Contact for the flat minus end of an AA cell, in a toy's battery box; two per toy, so 120,000 a year.

Datum: the cell's axis where it meets the end wall, X toward the battery door, mm. The cell's end stands 2.4 to 3.7 off the wall, depending on the make of cell.

The contact is pushed in from the door's side, under ribs that stand 1.1 off the wall, into a groove 11.5 wide that ends at X -10.2. The groove narrows from the door inward to about 0.2 deep. Nothing else holds the contact. Behind it the wall has a slot 6.2 wide, from X -8.2 toward the door. Behind one of the toy's two slots a lead of the power switch, 0.9 across, runs up 3.1 from the wall's inner face. At the edge of each slot runs a motor lead, also 0.9 across, with its middle 3.2 beside the cell's axis. The gearbox's wall stands 4.2 from the same inner face.

Another cell lies beyond this one, at X -14.6. It is put in first and taken out last, so it slides past this contact in both directions and must not catch on it.

One or two wires, 0.9 across, are soldered on at the door end. Peak current 1.7 A.

A cell that slides past in both directions would hook a plain tongue from one side. So the tongue's root is toward the door, and a cell going in pushes it down. For the way out, the tip turns back by 68°, so a slope and a smooth bend of 1 mm inner radius meet the cell instead of an edge. With no cell on the tongue, the tip's edge stands up to 0.7 mm off the wall, but the ribs hold the leaving cell's rim at 1.1 mm or more. The rim slides up the slope and presses the tip into the wall's slot before the cell's pip gets there.

Behind the slot the tip is not yet clear. When the other cell passes with its end on the ribs, its rim presses the tip to 3.5 mm from the wall's inner face. Its pip, at least 1 mm long, would press the tip on to about 4.8 mm, but at 4.2 mm the tip meets the gearbox, and the cell rides up off the ribs. With the switch's lead at 3.1 mm, the sheared edge would rub its insulation at each change of cells and could pinch it against the gearbox. Motor leads 3.2 mm from the cell's axis would clear the tongue's edge by only 3.2 - 0.45 - 2.7 = 0.05 mm. I therefore ask the designer of the toy's wiring to lay all these leads beside the slots, at least 4 mm from the cell's axis, which leaves 4 - 0.45 - 2.7 = 0.85 mm. They are to be taped to the battery box's wall just past the slots' ends, where the tip can't reach the tape, and before the gearbox is fitted, because it covers that wall.

I stamp it from 0.2 mm spring steel strip, nickel-plated for contact and solder. The tongue is 5.4 mm wide and rises over 10.6 mm. It is drawn at 13.5°, as it sits under a full-length cell. In the press it is bent 8° further, and 10.6 × sin 21.5° = 3.9 mm then reaches the shortest cell.

The plate is 11.6 mm wide and rests against the groove's end. A barb on each side stands out by 0.25 mm and bites into the plastic, which replaces a fastener. At the door end is a tag 3 mm wide, with a 1.5 mm eye for the wires.

CAD program (CadQuery, mm):

```python
"""Minus contact."""

import math
import cadquery as cq


def polar(r, angle):
    return cq.Vector(r * math.cos(math.radians(angle)), r * math.sin(math.radians(angle)))


CONTACT_T, TONGUE_W, TONGUE_L, TONGUE_RISE, TONGUE_R, TAG_W, TAG_L = 0.2, 5.4, 10.6, 13.5, 1, 3, 3
TONGUE_ROOT = 7.9
TONGUE_GAP = 0.7
CONTACT_R = 0.5
CONTACT_HOLE_D = 1.5
BARB = 0.25
BARB_R = 0.3
RETURN_L, RETURN_TURN, MINUS_W, MINUS_HALF = 4.4, 68, 11.6, 10.2


def barb(x, y, dx, dy):
    """A tooth on an edge that runs anticlockwise through this point; it bites into the groove's side."""
    return [(x - dx, y - dy), (x + BARB * dy, y - BARB * dx), (x + dx, y + dy)]


def contact_outline():
    """A contact's blank about its cell's axis, with X toward the door."""
    w, start, end = MINUS_W / 2, -MINUS_HALF, MINUS_HALF - 0.8
    foot = [(end + along, y * TAG_W / 2) for along, y in ((0, -1), (TAG_L, -1), (TAG_L, 1), (0, 1))]
    return [(start, -w), *barb(0, -w, 1, 0), (end, -w), *foot, (end, w), *barb(0, w, -1, 0), (start, w)]


TONGUE_BEND, RETURN_BEND = (math.radians(turn) * (TONGUE_R + CONTACT_T / 2) for turn in (TONGUE_RISE, RETURN_TURN))
TONGUE_CREST = TONGUE_ROOT - TONGUE_BEND - TONGUE_L  # these lie in the flat blank
TONGUE_TIP = TONGUE_CREST - RETURN_BEND - RETURN_L
CONTACT_HOLE = (MINUS_HALF + 0.7, 0)  # pilot; on a tag also the wire's eye


def tongue_section():
    """The tongue's side view: it rises from its root, and turns back at the crest."""
    bend_r = TONGUE_R + CONTACT_T / 2
    at, way, sides = cq.Vector(TONGUE_ROOT, CONTACT_T / 2), 180, {1: [], -1: []}
    for turn, long in ((-TONGUE_RISE, TONGUE_L), (RETURN_TURN, RETURN_L)):
        across = math.copysign(90, turn)
        centre = at + polar(bend_r, way + across)
        for s, points in sides.items():
            arc = [
                centre + polar(bend_r, way - across + turn * k / 2) + polar(s * CONTACT_T / 2, way + 90 + turn * k / 2)
                for k in range(3)
            ]
            points.append((*arc, arc[2] + polar(long, way + turn)))
        way += turn
        at = centre + polar(bend_r, way - across) + polar(long, way)

    root, tip = sides[1][0][0], sides[-1][-1][3]
    section = cq.Workplane("XZ").moveTo(root.x, root.y)
    for _, middle, end, leg_tip in sides[1]:
        section = section.threePointArc((middle.x, middle.y), (end.x, end.y)).lineTo(leg_tip.x, leg_tip.y)
    section = section.lineTo(tip.x, tip.y)
    for start, middle, end, _ in reversed(sides[-1]):
        section = section.lineTo(end.x, end.y).threePointArc((middle.x, middle.y), (start.x, start.y))
    return section.close()


window_l = TONGUE_ROOT - TONGUE_TIP + TONGUE_GAP

plate = (
    cq.Workplane("XY")
    .polyline(contact_outline())
    .close()
    .extrude(CONTACT_T)
    .edges("|Z")
    .filter(lambda e: abs(e.Center().x) > 2)
    .fillet(CONTACT_R)
    .edges("|Z")
    .filter(lambda e: abs(e.Center().x) < 2)
    .fillet(BARB_R)
)

openings = (
    cq.Workplane("XY")
    .moveTo(*CONTACT_HOLE)
    .circle(CONTACT_HOLE_D / 2)
    .moveTo(TONGUE_ROOT - window_l / 2, 0)
    .rect(window_l, TONGUE_W + 2 * TONGUE_GAP)
    .extrude(CONTACT_T)
)

tongue = tongue_section().extrude(TONGUE_W / 2, both=True)

result = plate.cut(openings).union(tongue)
```
